A 9 mm wide HTD 3M belt with 85 teeth drives a robot's lift, from a flanged 30-tooth motor pulley to a rotary screw nut; this part is the driven pulley, fixed to the nut's lower end face, which is the datum. That face has a recess of Ø20, 2.5 mm deep, and six M3 threads, 8 mm deep, on Ø25; a Ø16 shaft slides through the middle, the belt's centre lies 8 mm below the face, and another turning part begins at 16 mm. The shafts stand 74.9 mm apart with ±2 mm of adjustment, the peak torque is 1.3 N m, the nut may turn at 3,750 rpm when the motor makes 5,000 rpm, and 500 pulleys a year are needed.

The speeds ask for 5,000 / 3,750 = 4/3, so the pulley has 40 teeth. With the 85-tooth belt that also suits the given centres. I saw it from ready-toothed 6061 pulley bar, then turn and drill it, which saves cutting teeth for 500 pieces.

The toothed face is 12 mm wide for a 9 mm belt. It needs no flanges, because those of the motor's pulley keep the belt in place. A 2 mm hub, Ø32, sets the teeth off from the nut and puts the belt's middle at 8 mm. The whole ends at 14 mm, 2 mm short of the next part.

A 2 mm spigot centres the pulley in the nut's recess, and the 17 mm bore clears the shaft. Six M3 × 16 screws hold it. Their heads sink into 4 mm deep counterbores, leaving 10 mm of grip and 6 mm of thread in the nut. At peak torque the belt pulls 1.3 / 0.0191 = 68 N.

The model, in FreeCAD:

```python
"""Screw nut pulley, drawn upside down: z = 0 is the nut's lower end face, and +z points away from the nut, down in the robot."""

import math
import FreeCAD as App
import Part
from FreeCAD import Vector


def polar(radius, angle):
    return radius * math.cos(math.radians(angle)), radius * math.sin(math.radians(angle))


def bolt_circle(diameter, count, start=0):
    return [polar(diameter / 2, start + 360 * k / count) for k in range(count)]


def pitch_radius(belt, end):
    return belt[end] * belt["pitch"] / math.tau


CLEARANCE = {3: 3.4, 4: 4.5, 5: 5.5, 10: 11}  # ISO 273 medium
LEAD_IN = 0.5
PILOT_PLAY = 0.03
HTD_3M = dict(pitch=3, back=0.8, land=0.38, depth=1.28, mouth=2, floor=1.84, root=0.88, tip=0.3, tooth=[(0.35, 1.15), (0.65, 0.94), (0.88, 0.55), (1.1, 0)])
LIFT_BELT = dict(HTD_3M, teeth=85, width=9, first=30, second=40)
NUT_BODY = 32
NUT_RECESS = 20
NUT_END_HOLES = bolt_circle(25, 6)
NUT_PULLEY_BORE, NUT_PULLEY_HUB, NUT_PULLEY_SPIGOT, NUT_PULLEY_GRIP = 17, 2, 2, 10
LIFT_PULLEY_FACE = 12
M3_COUNTERBORE = 6


def half_section(points):
    """The face for a revolve about z, through (diameter, height)."""
    corners = [Vector(d / 2, 0, z) for d, z in points]
    return Part.Face(Part.makePolygon(corners + corners[:1]))


def turned_section(points, breaks=(), size=LEAD_IN):
    """The same for a turned piece; breaks: the indices of the corners that are chamfered."""
    out = []
    for k, (d, z) in enumerate(points):
        if k not in breaks:
            out.append((d, z))
            continue
        for other_d, other_z in (points[k - 1], points[(k + 1) % len(points)]):
            part = size / math.hypot((other_d - d) / 2, other_z - z)
            out.append((d + (other_d - d) * part, z + (other_z - z) * part))
    return half_section(out)


def drilled(places, diameter, top, depth):
    """A cylinder for each hole, from that height down."""
    return [Part.makeCylinder(diameter / 2, depth, Vector(x, y, top - depth)) for x, y in places]


def counterbored(places, size, diameter, head, top, depth):
    return drilled(places, diameter, top, head) + drilled(places, CLEARANCE[size], top, depth)


def pulley_diameter(belt, end):
    return 2 * (pitch_radius(belt, end) - belt["land"])


def pulley_teeth(belt, end, z=0):
    """The outline of the HTD pulley at one end of a belt, at that height."""
    tips, step = pulley_diameter(belt, end) / 2, 360 / belt[end]
    root, tip = belt["root"], belt["tip"]
    corner = Vector(tips - belt["depth"], belt["floor"] / 2, 0)
    mouth = Vector(tips + tip, belt["mouth"] / 2, 0)
    slope = math.atan2(mouth.y - corner.y, mouth.x - corner.x)
    along = Vector(math.cos(slope), math.sin(slope), 0)
    normal = Vector(-math.sin(slope), math.cos(slope), 0)

    # root fillet, between the groove's floor and its flank
    root_centre = Vector(corner.x + root, corner.y + root * (math.sin(slope) - 1) / math.cos(slope), 0)
    root_start = Vector(corner.x, root_centre.y, 0)
    root_middle = root_centre + (normal + Vector(-1, 0, 0)).normalize() * root
    root_end = root_centre + normal * root

    # tip fillet, between the flank and the land
    offset = corner.dot(normal) + tip
    tip_centre = normal * offset + along * math.sqrt((tips - tip) ** 2 - offset ** 2)
    outward = tip_centre * (1 / tip_centre.Length)
    tip_start = tip_centre - normal * tip
    tip_middle = tip_centre + (outward - normal).normalize() * tip
    tip_end = outward * tips

    def low(p):
        return Vector(p.x, -p.y, 0)

    land = math.degrees(math.atan2(tip_end.y, tip_end.x))
    rim = [
        Part.Arc(low(tip_end), low(tip_middle), low(tip_start)).toShape(),
        Part.LineSegment(low(tip_start), low(root_end)).toShape(),
        Part.Arc(low(root_end), low(root_middle), low(root_start)).toShape(),
        Part.LineSegment(low(root_start), root_start).toShape(),
        Part.Arc(root_start, root_middle, root_end).toShape(),
        Part.LineSegment(root_end, tip_start).toShape(),
        Part.Arc(tip_start, tip_middle, tip_end).toShape(),
        Part.makeCircle(tips, Vector(0, 0, 0), Vector(0, 0, 1), land, step - land),
    ]
    edges = [edge.rotated(Vector(0, 0, 0), Vector(0, 0, 1), k * step) for k in range(belt[end]) for edge in rim]
    return Part.Face(Part.Wire(edges)).translated(Vector(0, 0, z))


belt = LIFT_BELT
face = LIFT_PULLEY_FACE

spigot, top = NUT_RECESS - PILOT_PLAY, NUT_PULLEY_HUB + face
hub = [(0, -NUT_PULLEY_SPIGOT), (spigot, -NUT_PULLEY_SPIGOT), (spigot, 0), (NUT_BODY, 0), (NUT_BODY, NUT_PULLEY_HUB), (0, NUT_PULLEY_HUB)]
pulley = turned_section(hub, (1, 3)).revolve(Vector(0, 0, 0), Vector(0, 0, 1), 360)
teeth = pulley_teeth(belt, "second", NUT_PULLEY_HUB).extrude(Vector(0, 0, face))
pulley = pulley.fuse(teeth).removeSplitter()

holes = drilled([(0, 0)], NUT_PULLEY_BORE, top, top + NUT_PULLEY_SPIGOT)
holes += counterbored(NUT_END_HOLES, 3, M3_COUNTERBORE, top - NUT_PULLEY_GRIP, top, top)
for hole in holes:
    pulley = pulley.cut(hole)

result = pulley.removeSplitter()
Part.show(result)
```
